- Sets the height of one corner of a 500 kg machine and joins its foot to the base.
- Datum: the foot's top face. The foot has a 25 mm bore, 44 mm deep. An M6 set screw enters it from the side 10 mm below the datum and ends 10.6 mm from the axis; it must keep the foot on but let it swivel.
- The base has an M24 thread from 56 to 101 mm above the datum at its lowest setting. An M24 nut, 21.5 mm thick, locks against its underside.
- Needed: 50 mm of upward adjustment with the thread fully engaged, turned by hand with a simple bar.
- Load: 2.5 kN axial; in an overload also 350 N m of bending.
- Oily floor; 800 a year.

Bending decides the material. The weakest section is the 19.5 mm thread relief: 32 × 350,000 / (π × 19.5³) = 480 MPa. Mild steel would yield, so the stud is turned from 42CrMo4, which must be supplied quenched and tempered. Blackening gives light protection on an oily floor.

A 36 mm collar carries the weight on the foot's face. Below it, a 24.8 mm spigot, 40 mm long, turns freely in the bore and takes the bending. Its groove is 21 mm in diameter and 7 mm wide, so the 6 mm set screw holds the foot without clamping it.

The collar is 28 mm high to make room for a 10 mm cross hole, where a tommy bar turns the stud under load. The M24 thread ends 161 mm above the foot, 60 mm beyond the base's thread at the lowest setting. That covers the 50 mm of adjustment.

The model, in build123d:

```python
"""Levelling stud."""

from build123d import *

FOOT_TOP_Z = 84
STUD_D = 24
STUD_IN_FOOT = 40
STUD_COLLAR_D = 36
STUD_COLLAR_H = 28
STUD_TOP_Z = 245
STUD_RELIEF_D, STUD_RELIEF_W, STUD_TOMMY_D = 19.5, 6, 10
FOOT_BORE = 25
STUD_PLAY = 0.2
STUD_GROOVE_D = 21
STUD_GROOVE_W = 7
KEEPER_Z = 74
X = Vector(1, 0, 0)
SIDES = (-1, 1)
LOW = (Align.CENTER, Align.CENTER, Align.MIN)


def frame(origin, z, x=None):
    return Plane(origin=origin, x_dir=x, z_dir=z).location


def barrel(d, z0, z1, places=((0, 0, 0),), mode=Mode.ADD):
    """A cylinder from z0 to z1 along the z axis of each place."""
    with Locations(*[(p if isinstance(p, Location) else Pos(*p)) * Pos(0, 0, min(z0, z1)) for p in places]):
        Cylinder(d / 2, abs(z1 - z0), align=LOW, mode=mode)


def bore(d, z0, z1, places=((0, 0, 0),)):
    barrel(d, z0, z1, places, Mode.SUBTRACT)


def outline(points, radius=0, plane=Plane.XY):
    with BuildSketch(plane) as sketch:
        Polygon(*points, align=None)
        if radius:
            fillet(sketch.vertices(), radius)
    return sketch.sketch


def turned(*points):
    """The half section of a round piece, as (diameter, z) points."""
    return outline([(d / 2, z) for d, z in points], plane=Plane.XZ)


top, tip, spigot = STUD_TOP_Z - FOOT_TOP_Z, STUD_D - 4, FOOT_BORE - STUD_PLAY
low, high = (KEEPER_Z - FOOT_TOP_Z + s * STUD_GROOVE_W / 2 for s in SIDES)
with BuildPart() as part:
    revolve(turned((0, -STUD_IN_FOOT), (spigot - 2, -STUD_IN_FOOT), (spigot, 1 - STUD_IN_FOOT), (spigot, low), (STUD_GROOVE_D, low), (STUD_GROOVE_D, high), (spigot, high), (spigot, 0), (STUD_COLLAR_D, 0),
                   (STUD_COLLAR_D, STUD_COLLAR_H), (STUD_RELIEF_D, STUD_COLLAR_H), (STUD_RELIEF_D, STUD_COLLAR_H + STUD_RELIEF_W), (STUD_D, STUD_COLLAR_H + STUD_RELIEF_W),
                   (STUD_D, top - 2), (tip, top), (0, top)), Axis.Z)
    bore(STUD_TOMMY_D, -STUD_COLLAR_D, STUD_COLLAR_D, [frame((0, 0, STUD_COLLAR_H / 2), X)])  # for a tommy bar

result = part.part
```
